Design the bracket that hangs a pen lift under a plotter's carriage plate, 1,500 a year. Measure down from the plate's underside, sideways from the middle, and forward from the front pair of plate screws.

- Plate screws, M2.5, from above: ±27 sideways, 0 and 8 back. The plate is open for the motor to ±22; beside that, its painted front edge is 6 forward.
- Motor, 42 mm square with corners chamfered 4 mm, behind: face 6 forward, axis 14.5 above the underside, 22 mm pilot; its two lower M3 screws are ±15.5 sideways, 1 down.
- Ball guide, 7 x 38, in front: back 8 forward, M2 screws 10 and 25 down.
- Stop screw, M4: 12.5 left, 14 down. Spring anchors, M3: 21.9 right, 30.5 down; and 16 left, adjustable from 27.5 to 32.5 down.
- Keep clear of wheels 24 across at ±38, 3.4 forward, from 12.4 to 22.6 down, their edges bevelled 2.1 mm at 45°; of a beam from 7 back, 7.5 down; and of a clip 39.5 down.

A knock of 84 N hits the pen 47.5 down and 3.5 right, rearward.

The knock decides the form. Beside the motor stand two columns, 10 mm wide. At 6 mm thick, the nearer one sees 84 x 42.5 x 0.56 / 60 mm³ = 33 MPa. In 2 mm sheet it would be nine times as much, so I mill the bracket from 6061 and anodise it.

Two ears, 5 mm thick, clear the beam by 2.5 mm. At their M2.5 threads the knock gives 84 x 47.5 x 0.56 / 31 mm³ = 72 MPa. Between the columns a pocket takes the motor, whose face lies against a 2 mm tongue with a round cradle for the pilot. The fillets at the tongue's root have a radius of only 1 mm, which ends them at ±22, clear of the plate's front edge. At 4.5 mm, like those in the pocket, they would reach ±25.5 and touch that edge, with no gap for its paint.

Below the ears the body narrows to 50 mm and passes 1 mm inside the wheels, 0.9 mm at the fillets under its shoulders. It ends 36.5 mm down, 3 mm above the clip. Guide, stop and fixed anchor have threads straight in the 6 mm body; the other anchor slides in a 3.4 mm slot.

The part in OpenSCAD (millimetres):

```openscad
/*
Lift bracket. Hangs by its ears under the carriage plate, and carries the guide in front and the lift motor behind.

x runs to the right from the middle, y rearward from the beam's centre, and z up from the desk:
the front pair of plate screws is at y = -17, and the plate's underside at z = 94.5.
*/

$fn = 96;
eps = 0.01;

CLEAR = 3.4;  // clearance hole for M3, ISO 273
BEARING_W = 5;
SHIM_T = 1;
WHEEL_HUB = BEARING_W + SHIM_T / 2;
MOTOR_W = 42;
MOTOR_HOLES = 31;
PILOT_D = 22;
PILOT_HOLE = PILOT_D + 0.4;
BELT_PITCH = 2;
BELT_BACK = 0.65;
TEETH = 16;  // teeth of the lift motor's GT2 pulley
PITCH_LINE = 0.254;  // GT2: from the tips of a pulley's teeth to the belt's cords
PULLEY_R = TEETH * BELT_PITCH / (2 * PI) - PITCH_LINE;
BEAM_Z = 77;
X_SPACER = 12;
CARRIAGE_Z = BEAM_Z + WHEEL_HUB + X_SPACER;
LIFT_Y = -23;
Z_MOTOR_Z = 109;  // just clear of the beam
TONGUE_T = 2;
BRACKET_T = 6;
BRACKET_R = 4.5;
TONGUE_R = 1;  // keeps the tongue's root clear of the plate's painted front edge
BRACKET_FRONT = LIFT_Y - TONGUE_T;
BRACKET_BACK = BRACKET_FRONT + BRACKET_T;
LIFT_BOTTOM = 58;  // passes over the paper clip
BRACKET_HALF = 25;
BRACKET_TOP = 102;
BRACKET_SHOULDER = 83.5;
BRACKET_CORNER = 2;
EAR_X = 27;
EAR_W = 10;
EAR_T = 5;
EAR_END = -5;
EAR_HOLES_Y = [-17, -9];
EAR_THREAD = 2.5;
POCKET_Z = Z_MOTOR_Z - MOTOR_W / 2 - 1;
GUIDE_L = 38;
GUIDE_PITCH = 15;
GUIDE_Z = LIFT_BOTTOM + GUIDE_L / 2;
LUG_BOTTOM = 84;
LIFT_STOP_X = -12.5;
LIFT_STOP_HEAD = 7;
LIFT_STOP_Z = LUG_BOTTOM - LIFT_STOP_HEAD / 2;
STRAP_SLANT = 20;
TAIL_ANCHOR_Z = 64;
PEN_SPRING_X = -16;
ANCHOR_SLOT = [62, 67];
STRAP_R = PULLEY_R + BELT_BACK / 2;  // radius to the middle of the belt's back
TAIL_START_X = STRAP_R * cos(STRAP_SLANT);
TAIL_START_Z = Z_MOTOR_Z + STRAP_R * sin(STRAP_SLANT);
TAIL_ANCHOR_X = TAIL_START_X + (TAIL_START_Z - TAIL_ANCHOR_Z) * tan(STRAP_SLANT);

Z_MOTOR_SCREWS = [for (side = [-1, 1]) [side * MOTOR_HOLES / 2, Z_MOTOR_Z - MOTOR_HOLES / 2]];
GUIDE_SCREWS = [for (side = [-1, 1]) [0, GUIDE_Z + side * GUIDE_PITCH / 2]];
BRACKET_TAPS = [
    [2, GUIDE_SCREWS],
    [3, [[TAIL_ANCHOR_X, TAIL_ANCHOR_Z]]],
    [4, [[LIFT_STOP_X, LIFT_STOP_Z]]]
];

inner = EAR_X - EAR_W / 2;
outer = EAR_X + EAR_W / 2;
tongue = MOTOR_W / 2;

// The right-hand corners that the whole bracket and its body share: [x, z, radius].
lower = [
    [BRACKET_HALF, LIFT_BOTTOM, BRACKET_CORNER],
    [BRACKET_HALF, BRACKET_SHOULDER, BRACKET_R],
    [outer, BRACKET_SHOULDER, BRACKET_CORNER],
    [outer, CARRIAGE_Z, 0]
];

function xy(p) = [p[0], p[1]];
function toward(from, to) = (xy(to) - xy(from)) / norm(xy(to) - xy(from));

// The points of a square corner p, rounded to its radius.
function corner(before, p, after) =
    let (a = toward(p, before), b = toward(p, after), r = p[2])
    r == 0 ? [xy(p)] :
    [for (i = [0 : $fn / 4])
        let (t = 360 * i / $fn)
        xy(p) + r * (a + b - b * cos(t) - a * sin(t))];

// A symmetric face, from the corners of its right half, bottom to top.
module outline(half) {
    n = len(half);
    points = concat(half, [for (i = [n - 1 : -1 : 0]) [-half[i][0], half[i][1], half[i][2]]]);
    count = len(points);
    polygon([for (i = [0 : count - 1])
        each corner(points[(i + count - 1) % count], points[i], points[(i + 1) % count])]);
}

// Extrudes a profile seen from the front, x to the right and z up.
module between(front, back) {
    translate([0, back, 0])
        rotate([90, 0, 0])
            linear_extrude(back - front)
                children();
}

// The whole bracket with its cradle for the motor's pilot.
module whole() {
    difference() {
        outline(concat(lower, [
            [tongue, CARRIAGE_Z, TONGUE_R],
            [tongue, BRACKET_TOP, BRACKET_CORNER]
        ]));
        translate([0, Z_MOTOR_Z])
            circle(d = PILOT_HOLE);
    }
}

// The thick body round the motor's pocket.
module body() {
    outline(concat(lower, [
        [inner, CARRIAGE_Z, 0],
        [inner, POCKET_Z, BRACKET_R]
    ]));
}

module ears() {
    for (side = [-1, 1])
        translate([side * EAR_X - EAR_W / 2, CARRIAGE_Z - EAR_T])
            square([EAR_W, EAR_T]);
}

// The pen spring's anchor slides in it, which sets the pen's force.
module anchor_slot() {
    hull()
        for (z = ANCHOR_SLOT)
            translate([PEN_SPRING_X, z])
                circle(d = CLEAR);
}

module holes(d, places) {
    for (p = places)
        translate(p)
            circle(d = d);
}

difference() {
    union() {
        between(BRACKET_FRONT, LIFT_Y) whole();
        between(LIFT_Y, BRACKET_BACK) body();
        between(BRACKET_BACK, EAR_END) ears();
    }

    between(BRACKET_FRONT - eps, BRACKET_BACK + eps) {
        anchor_slot();
        for (tap = BRACKET_TAPS)
            holes(tap[0], tap[1]);
        holes(CLEAR, Z_MOTOR_SCREWS);
    }

    for (side = [-1, 1], y = EAR_HOLES_Y)
        translate([side * EAR_X, y, CARRIAGE_Z - EAR_T - eps])
            cylinder(d = EAR_THREAD, h = EAR_T + 2 * eps);
}
```
